A stamping die's upper half meets the press's ram through this plate. Positions are (x, y) from the tool's centre, with x along the strip.

- The ram's face is flat. Its adapter uses four M16 screws at (±40, 0) and (0, ±46); an alternative shank flange uses four M12 at (±15, ±32).
- Clamps may instead grip under the front and rear edges.
- Below are three supports, 455 mm long in y: one from x = -25 to 25, and one each side from 121 to 171.
- Under the supports is a shoe, 350 x 500 mm, with M12 threads at (±146, ±70), (±146, ±200) and (0, ±132). These hold plate and supports.
- Eight screws in the shoe, with 8 mm hexagon sockets, must be undone with this plate in place: (±52, ±92) and (±92, ±40).
- Load: 276 kN from the ram, up to 100 times a minute.
- Oiled, indoors. We build 20 tools a year.

The plate has to offer the ram a flat face and let a setter reach what lies below. It matches the shoe at 350 x 500 mm, so it overhangs the supports by 22.5 mm at front and rear for the clamps.

It is 27 mm thick. With 276 kN spread over the plate, the pressure is 1.6 MPa. Across the 96 mm gap between supports that gives 1.6 x 96² / 8 / (27² / 6) = 15 MPa, low for mild steel S235.

The ten M12 screws sit in counterbores 16 mm deep. Their 12 mm heads stay 4 mm below the ram's face, with 11 mm of plate under them.

Both adapter patterns are tapped right through, with at least 5 mm of steel between neighbouring holes. Six of these threads end on the middle support, so their screws may enter by 27 mm at most. Eight plain 16 mm holes let the key through.

The plate is sawn or flame-cut, milled, drilled and tapped, then ground. It stays bare and oiled, as paint would spoil the seat.

The model, in FreeCAD:

```python
"""Top plate."""

import FreeCAD as App
import Part
from FreeCAD import Vector


def four(x, y):
    return [(-x, -y), (x, -y), (x, y), (-x, y)]


def two(x, y):
    return [(x, -y), (x, y)]


CLEAR = {8: 9, 10: 11, 12: 13.5}
CBORE = {8: 15, 10: 18, 12: 20}
EDGE = 1  # chamfer on the plate's upright corners
SHOE_W = 350
SHOE_L = 500
TOP_T = 27
SIDE_SCREW_X, SIDE_SCREW_YS, MIDDLE_SCREWS = 146, (-200, -70, 70, 200), two(0, 132)
PARALLEL_SCREWS = [(x, y) for x in (-SIDE_SCREW_X, SIDE_SCREW_X) for y in SIDE_SCREW_YS] + MIDDLE_SCREWS
TOP_CBORE_DEPTH, TOP_CBORE_MOUTH, KEY_HOLE, KEY_MOUTH = 16, 21.5, 16, 18
MOUNTING_HOLES = [(two(0, 46) + [(-40, 0), (40, 0)], 16, 18), (four(15, 32), 12, 13)]
BOLTS = four(52, 92) + four(92, 40)


def slab(width, length, thickness, corner=EDGE):
    """A plate on z = 0 with its upright corners broken."""
    body = Part.makeBox(width, length, thickness, Vector(-width / 2, -length / 2, 0))
    uprights = [e for e in body.Edges if e.BoundBox.ZLength > thickness / 2]
    return body.makeChamfer(corner, uprights)


def holes(body, places, d, z, depth=None):
    """Holes down from the top face at z, right through if no depth is given."""
    depth = depth or z + 1
    return body.cut([Part.makeCylinder(d / 2, depth, Vector(x, y, z - depth)) for x, y in places])


def countersunk(body, places, d, mouth, z, depth=None):
    """Holes with a 90 degree countersink at the top face."""
    body = holes(body, places, d, z, depth)
    r = mouth / 2
    return body.cut([Part.makeCone(0, r, r, Vector(x, y, z - r)) for x, y in places])


plate = slab(SHOE_W, SHOE_L, TOP_T)
plate = holes(plate, PARALLEL_SCREWS, CLEAR[12], TOP_T)
plate = countersunk(plate, PARALLEL_SCREWS, CBORE[12], TOP_CBORE_MOUTH, TOP_T, TOP_CBORE_DEPTH)
plate = countersunk(plate, BOLTS, KEY_HOLE, KEY_MOUTH, TOP_T)
for places, m, mouth in MOUNTING_HOLES:
    plate = countersunk(plate, places, m, mouth, TOP_T)

result = plate.removeSplitter()
Part.show(result)
```
